The base holds a desktop robot arm on a bench plate with four M5 screws on 174 × 66 mm, and carries its turret on two 35 × 47 × 7 mm ball bearings whose undersides lie 9 and 25.4 mm above the bench, on an upright axis midway between the screws. A 6 mm GT2 belt, 25.2 to 31.2 mm up, comes from a 16-tooth pulley on the turret and must turn it at 6:1 round the base, inside a Ø64 skirt that starts at 24.8 mm and has its ceiling at 33.4 mm. A lug on the turret (radius 18 to 29 mm, 30° wide, 5 to 8.5 mm up) must be stopped 153° each way from mid-travel, where it points to −x, x being along the 174 mm. A Ø4 × 12 mm sensor must face a steel pin that passes 24.5 mm up at 40 mm radius, once the turret has turned 150° anticlockwise, seen from above, from mid-travel, where the pin stands 47° clockwise of +x; 50 a year, indoors, 230 × 140 mm of bench, 9 N·m of tilt and 2 N·m of twist at most.

Fifty a year don't pay for a mould, and the loads are light: 9 N·m over bearings 16.4 mm apart is about 550 N on each, or under 2 MPa on a 47 × 7 mm seat. So the base is one PETG print, made flat side down with its pulley upright.

The 6:1 ratio needs 96 teeth, Ø60.6 over the tips. They are printed on the hub, which saves a separate pulley and its fastening, and leave 6 mm of wall round the upper bearing. A Ø62.8 ledge under them holds the loose belt while the turret is lowered over it.

Both bearing seats are cut after printing to Ø46.92, a light grip on the 47 mm rings, with a Ø44 shoulder between them. The lug runs in a track from below; the 24° of wall left in it is the stop. The sensor stands in a boss at the hub's edge, held by a set screw, and its lead leaves through a groove in the underside.

CAD program (CadQuery, mm):

```python
"""Base."""

from math import cos, pi, radians, sin
import cadquery as cq

POSE = {"base": 47, "shoulder": -3, "elbow": 6, "roll": 3, "pitch": -3, "tool": 28}
RANGES = {"base": (-150, 150), "shoulder": (-90, 60), "elbow": (-50, 90), "roll": (-135, 135), "pitch": (-100, 100), "tool": (-180, 180)}
OVERRUN, TRACK_PLAY = 3, 0.5  # degrees from the end of a range to its stop; room beside and under a lug
BASE_STOP = (18, 29, 165, 195)
LEAD = 0.4
SLIP = 0.3  # on the width of what is pushed together
GRIP = 0.08
M5_CLEAR = 5.5
M3_HEAD = 6.2  # counterbore
M3_INSERT = 4
PROBE_D = 4
LOCK_SEAT = 6  # from a sensor's axis to the mouth of the insert that takes its set screw
B6807 = (35, 47, 7, 39)
GT2 = (2, 0.25, 0.6, 0.75, 0.6)
BASE_TEETH = 96
BASE_L, BASE_W, BASE_T, BASE_CORNER = 195, 88, 8.5, 9.5
BENCH_HOLES = (174, 66)  # for M5 bolts
RAMP = [(73.5, BASE_T), (60.5, 15.5), (52, 18)]
LUGS, LUG_END, LUG_TOP, LUG_HOLE, SLOT_END = [(34.5, 41.5), (52, 60.5)], 57, 15.5, 53.5, 38
HUB_R, HUB_Z, APRON_R = 43, 24, 59.5
BASE_PULLEY_Z = 32.4
BASE_BEARINGS = (9, BASE_PULLEY_Z - B6807[2])
HOME_R, HOME_BOSS = 40, 11
LEDGE_R, LEDGE_Z = 31.4, 25  # the belt lies on it while the turret is lowered
POCKET_RING, POCKET_DEEP, POCKET_RIB = (33, 48.5), 14, 6  # the ribs in degrees
WING_POCKET = (56, 25, 5.5)  # from x, half width, depth


def square_of(width, height):
    return [(a * width / 2, b * height / 2) for a, b in ((1, 1), (-1, 1), (-1, -1), (1, -1))]


def mirrored(half):
    """The points of an outline that is symmetric about its second axis."""
    return half + [(-a, b) for a, b in half[::-1]]


def level(z):
    return cq.Workplane("XY", origin=(0, 0, z))


def polar(r, angle):
    return r * cos(radians(angle)), r * sin(radians(angle))


def sector(inside, outside, start, end):
    middle = (start + end) / 2
    return (
        cq.Workplane("XY")
        .moveTo(*polar(inside, start))
        .lineTo(*polar(outside, start))
        .threePointArc(polar(outside, middle), polar(outside, end))
        .lineTo(*polar(inside, end))
        .threePointArc(polar(inside, middle), polar(inside, start))
        .close()
    )


def turned(profile, at=(0, 0, 0)):
    """Revolves a profile of (radius, height) points about an upright axis."""
    return cq.Workplane("XZ", origin=at).polyline(profile).close().revolve(360, (0, 0, 0), (0, 1, 0))


GROOVE = RANGES["base"][1] - POSE["base"]  # direction of the home sensor, in degrees


def to_groove(shape, more=0):
    return shape.rotate((0, 0, 0), (0, 0, 1), GROOVE + more)


half_l, half_w, deck = BASE_L / 2, BASE_W / 2, RAMP[-1][1]
corners = [
    (half_l - BASE_CORNER, -half_w),
    (half_l, BASE_CORNER - half_w),
    (half_l, half_w - BASE_CORNER),
    (half_l - BASE_CORNER, half_w),
]
body = cq.Workplane("XY").polyline(mirrored(corners)).close().extrude(deck)
for near, far in LUGS:
    body = body.union(cq.Workplane("XY").rarray(near + far, 1, 2, 1).rect(far - near, 2 * LUG_END).extrude(deck))
side_view = mirrored([(half_l, 0), (half_l, BASE_T), *RAMP])
end_view = mirrored([(LUG_END, 0), (LUG_END, LUG_TOP - 2), (LUG_END - 2, LUG_TOP), (half_w, deck)])
body = body.intersect(cq.Workplane("XZ").polyline(side_view).close().extrude(LUG_END, both=True))
body = body.intersect(cq.Workplane("YZ").polyline(end_view).close().extrude(half_l, both=True))

# hub, with its apron and ribs between the lugs
hub = (
    cq.Workplane("XZ")
    .moveTo(HUB_R, HUB_Z)
    .lineTo(0, HUB_Z)
    .lineTo(0, 0)
    .lineTo(APRON_R, 0)
    .lineTo(APRON_R, 8)
    .threePointArc((54, 18), (HUB_R, HUB_Z))
    .close()
    .revolve(360, (0, 0, 0), (0, 1, 0))
)
body = body.union(hub)
rib, toe = (mirrored([(end, 0), (end, 12), (end - 4, 15.5), (end - 10, 17)]) for end in (54, 46))
for side in (-1, 1):
    ramp = (
        cq.Workplane("YZ", origin=(side * 25, 0, 0))
        .polyline(toe)
        .close()
        .workplane(offset=side * 5)
        .polyline(rib)
        .close()
        .loft()
    )
    web = cq.Workplane("YZ", origin=(side * 30, 0, 0)).polyline(rib).close().extrude(side * (LUGS[0][0] - 30))
    body = body.union(ramp).union(web)
body = body.cut(
    cq.Workplane("XY")
    .rarray(LUGS[0][1] + LUGS[1][0], SLOT_END + LUG_END, 2, 2)
    .rect(LUGS[1][0] - LUGS[0][1], LUG_END - SLOT_END)
    .extrude(HUB_Z)
)
body = (
    body.copyWorkplane(level(deck))
    .pushPoints([p for lug in LUGS for p in square_of(sum(lug), 2 * LUG_HOLE)])
    .hole(2, deck - (LUG_TOP - 4))
)

# pocket in the apron
body = body.cut(level(7).center(0, -(APRON_R + 50.5) / 2).rect(25, APRON_R - 50.5).extrude(HUB_Z - 7))
body = body.copyWorkplane(level(7)).pushPoints([(-9, -55), (9, -55)]).hole(2, 5)

# strap eye and post
eye = cq.Workplane("XY").center(half_l + 3, 0).rect(16, 31).extrude(BASE_T).edges("|Z").fillet(2.5)
body = body.union(eye)
body = body.cut(cq.Workplane("XY").center(half_l + 5.5, 0).slot2D(20 + 5.5, 5.5, 90).extrude(BASE_T))
body = body.union(turned([(0, 0), (8, 0), (8, 12), (5.5, 17), (0, 17)], (71, 22, 0)))
body = body.copyWorkplane(level(17)).pushPoints([(71, 22)]).hole(M5_CLEAR, 8)
body = (
    body.copyWorkplane(level(BASE_T))
    .pushPoints(square_of(*BENCH_HOLES))
    .cskHole(M5_CLEAR, M5_CLEAR + 2, 90, depth=BASE_T)
)

# fixed pulley, with its lead-in and its ledge, bearing seats, and the track of the stop
tip = GT2[0] * BASE_TEETH / (2 * pi) - GT2[1]
pulley = level(HUB_Z).circle(tip).extrude(BASE_PULLEY_Z - HUB_Z).faces(">Z").edges().chamfer(1)
teeth = (
    level(HUB_Z)
    .polarArray(tip - GT2[3] + GT2[2], 0, 360, BASE_TEETH)
    .circle(GT2[2])
    .extrude(BASE_PULLEY_Z - HUB_Z)
)
body = body.union(pulley.cut(teeth))
body = body.union(level(HUB_Z).circle(LEDGE_R).extrude(LEDGE_Z - HUB_Z))
inside, outside, start, end = BASE_STOP
low, high = RANGES["base"]
track = sector(inside - TRACK_PLAY, outside + TRACK_PLAY, start + low - OVERRUN, end + high + OVERRUN)
body = body.cut(track.extrude(BASE_BEARINGS[0]))
shoulder_r, seat_r, entry_r = (B6807[1] - 3) / 2, (B6807[1] - GRIP) / 2, (B6807[1] + 1) / 2
body = body.cut(
    turned(
        [
            (0, 0),
            (entry_r + LEAD, 0),
            (entry_r, LEAD),
            (entry_r, BASE_BEARINGS[0]),
            (seat_r, BASE_BEARINGS[0]),
            (seat_r, BASE_BEARINGS[0] + B6807[2]),
            (shoulder_r, BASE_BEARINGS[0] + B6807[2]),
            (shoulder_r, BASE_BEARINGS[1]),
            (seat_r, BASE_BEARINGS[1]),
            (seat_r, BASE_PULLEY_Z - LEAD),
            (seat_r + LEAD, BASE_PULLEY_Z),
            (0, BASE_PULLEY_Z),
        ]
    )
)

# sunk boss at the hub's edge
boss = level(deck).center(HOME_R, 0).circle(HOME_BOSS / 2).extrude(HUB_Z - deck)
sink_r = (HOME_BOSS - 4.5) / 2
sink = turned([(0, -1), (sink_r, -1), (sink_r, -LEAD), (sink_r + LEAD, 0), (0, 0)], (HOME_R, 0, HUB_Z))
body = body.union(boss).cut(sink)

# home sensor, and the groove for its lead
body = body.union(to_groove(boss))
probe_r, lock_z = (PROBE_D + SLIP) / 2, HUB_Z - 6
probe = turned([(0, 0), (probe_r + LEAD, 0), (probe_r, LEAD), (probe_r, HUB_Z), (0, HUB_Z)], (HOME_R, 0, 0))
lock = cq.Workplane("YZ", origin=(HOME_R, 0, lock_z)).circle(M3_INSERT / 2).extrude(LOCK_SEAT)
lock_entry = cq.Workplane("YZ", origin=(HOME_R + LOCK_SEAT, 0, lock_z)).circle(M3_HEAD / 2).extrude(15)
groove = (
    cq.Workplane("XZ", origin=(HOME_R, 0, 0))
    .polyline([(0, 0), (0, 11), (3, 11), (12, 4), (BASE_W, 4), (BASE_W, 0)])
    .close()
    .extrude(1.5, both=True)
)
for tool in (probe, lock, lock_entry, groove):
    body = body.cut(to_groove(tool))

# pockets in the underside: seven round the hub, beside the sensor, and two in each wing
pocket = sector(*POCKET_RING, 22.5 + POCKET_RIB / 2, 67.5 - POCKET_RIB / 2).extrude(POCKET_DEEP)
for k in range(7):
    body = body.cut(to_groove(pocket, 45 * k))
start, width, depth = WING_POCKET
body = body.cut(
    cq.Workplane("XY")
    .rarray(start + half_l - 6, 2 + width, 2, 2)
    .rect(half_l - 6 - start, width - 2)
    .extrude(depth)
    .edges("|Z")
    .fillet(3)
)

result = body
```
